Behind a servo motor's winding (3,000 a year), sleeved links of 1.1 mm and phase leads of 1.5 mm run round to a socket, and they need a cover that keeps them off the turning shaft and holds the socket while a plug is pushed in from above. The cover sits on the winding insulator's rim, 74.4 mm across, which has three notches 4.1 mm wide and 2.2 mm deep at 45°, 165° and 285° seen from the rear. From that rim rearward there are 12.5 mm to a bearing boss, in a 75 mm bore, with another socket from 7.5 mm on at the top, its foot 26.2 mm from the axis; a 47 mm bearing has to pass through the middle at assembly. The phase socket, at 90°, is 13 mm wide, 5 mm thick and stands 26.2 to 36.6 mm from the axis, with a 1.2 mm square rib on each end starting at 33.4 mm.

Wires must be shut in on three sides, so the guard is a ring-shaped trough, open toward the winding. Flame-retardant PBT-GF30 insulates it, and the shape pulls straight off a core.

The channel is 5.2 mm deep, enough for crossing leads and for the 5 mm socket. With a 1.2 mm floor the guard ends at 6.4 mm, 1.1 mm short of the other socket, and the floor separates the two.

Toward the shaft a sleeve runs on to 12 mm, 0.5 mm short of the boss, so a loose wire finds no way in. Its 49.2 mm bore clears the 47 mm bearing.

The socket slides in from the open side between two cheeks. Their grooves hold its ribs, which take the push and pull of the plug. Three tenons, 4 mm wide and 2 mm long, set the angle on the rim, where the guard is bonded. Evenly spaced, they also fit 120° off either way, so see that the socket stands at 90° before the bond sets.

The part in build123d (millimetres):

```python
"""Lead guard. Z toward the rear. It covers the winding's links, holds their socket, and its sleeve keeps every wire off the shaft."""

from math import radians, tan
from build123d import *

STATOR_D = 80
INSULATOR_D = 74.4
GUARD_BORE, GUARD_DEPTH, GUARD_WALL, GUARD_L, TENON_W, TENON_L = 49.2, 5.2, 1.2, 12, 4, 2
SOCKET_FOOT = 26.2
SOCKET_TOP = 36.6
POWER_SOCKET_W = 13
SOCKET_RIB = (33.4, 1.2)


def slope(length, degrees):
    """What a diameter changes by over a drafted length."""
    return 2 * length * tan(radians(degrees))


class Round(float):
    """A corner's radius, in place of its chamfer."""


def chamfered(rows):
    """The corners of a closed profile as (diameter, z), with its chamfers cut."""
    corners = []
    for before, row, after in zip(rows[-1:] + rows[:-1], rows, rows[1:] + rows[:1]):
        here = Vector(row[0] / 2, row[1])
        cut = [here + (Vector(n[0] / 2, n[1]) - here).normalized() * row[2] for n in (before, after)] if row[2:] else [here]
        corners += [(2 * p.X, p.Y) for p in cut]
    return corners


def half_section(rows):
    rounds = [row for row in rows if isinstance(row[-1], Round)]
    with BuildSketch(Plane.XZ) as section:
        with BuildLine():
            Polyline([(d / 2, z) for d, z in chamfered([row[:2] if row in rounds else row for row in rows])], close=True)
        make_face()
        for d, z, radius in rounds:
            fillet(section.vertices().sort_by_distance((d / 2, z))[0], radius)
    return section.sketch


PEG_ANGLES = range(15, 360, 120)


def socket_section(play=0, top=SOCKET_TOP):
    """The power socket seen along the motor, with the rib on each end by which it is held."""
    body, ribs = (POWER_SOCKET_W, SOCKET_FOOT, top), (POWER_SOCKET_W + 2 * SOCKET_RIB[1], SOCKET_RIB[0], sum(SOCKET_RIB))
    with BuildSketch() as section:
        for width, low, high in (body, ribs):
            with Locations((0, (low + high) / 2)):
                Rectangle(width + 2 * play, high - low + 2 * play)
    return section.sketch


def guard_room():
    """The channel for links and leads, with the socket's seat between two cheeks; the mould's core forms it."""
    inner, outer, lean = GUARD_BORE + 2 * GUARD_WALL, INSULATOR_D - 2 * GUARD_WALL, slope(GUARD_DEPTH, 1)
    with BuildPart() as room:
        revolve(half_section([(inner, 0), (outer, 0), (outer - lean, GUARD_DEPTH, Round(0.4)), (inner + lean, GUARD_DEPTH, Round(0.4))]))
        with BuildSketch(Plane.XY.offset(GUARD_DEPTH)):
            with Locations((0, SOCKET_RIB[0] - GUARD_WALL - 0.2)):
                Rectangle(POWER_SOCKET_W + 2 * (SOCKET_RIB[1] + GUARD_WALL + 0.2), 6, align=(Align.CENTER, Align.MIN))
        extrude(amount=-GUARD_DEPTH, taper=1, mode=Mode.SUBTRACT)
        extrude(socket_section(0.14, STATOR_D / 2), GUARD_DEPTH, taper=1)
    return room.part


floor, sleeve = GUARD_DEPTH + GUARD_WALL, GUARD_BORE + 2 * GUARD_WALL
with BuildPart() as ring:
    revolve(half_section([(GUARD_BORE, 0), (INSULATOR_D, 0), (INSULATOR_D - slope(floor, 1), floor, Round(1)), (sleeve + 0.5, floor, Round(0.4)),
                          (sleeve + 0.3, GUARD_L), (GUARD_BORE + slope(GUARD_L, 1), GUARD_L)]))
    add(guard_room(), mode=Mode.SUBTRACT)
    with BuildSketch():
        with PolarLocations(INSULATOR_D / 2, len(PEG_ANGLES), 180 - PEG_ANGLES[0]):
            Rectangle(4 * GUARD_WALL, TENON_W)
        Circle(INSULATOR_D / 2, mode=Mode.INTERSECT)
        Circle(INSULATOR_D / 2 - GUARD_WALL, mode=Mode.SUBTRACT)
    extrude(amount=-TENON_L, taper=1)

result = ring.part
```
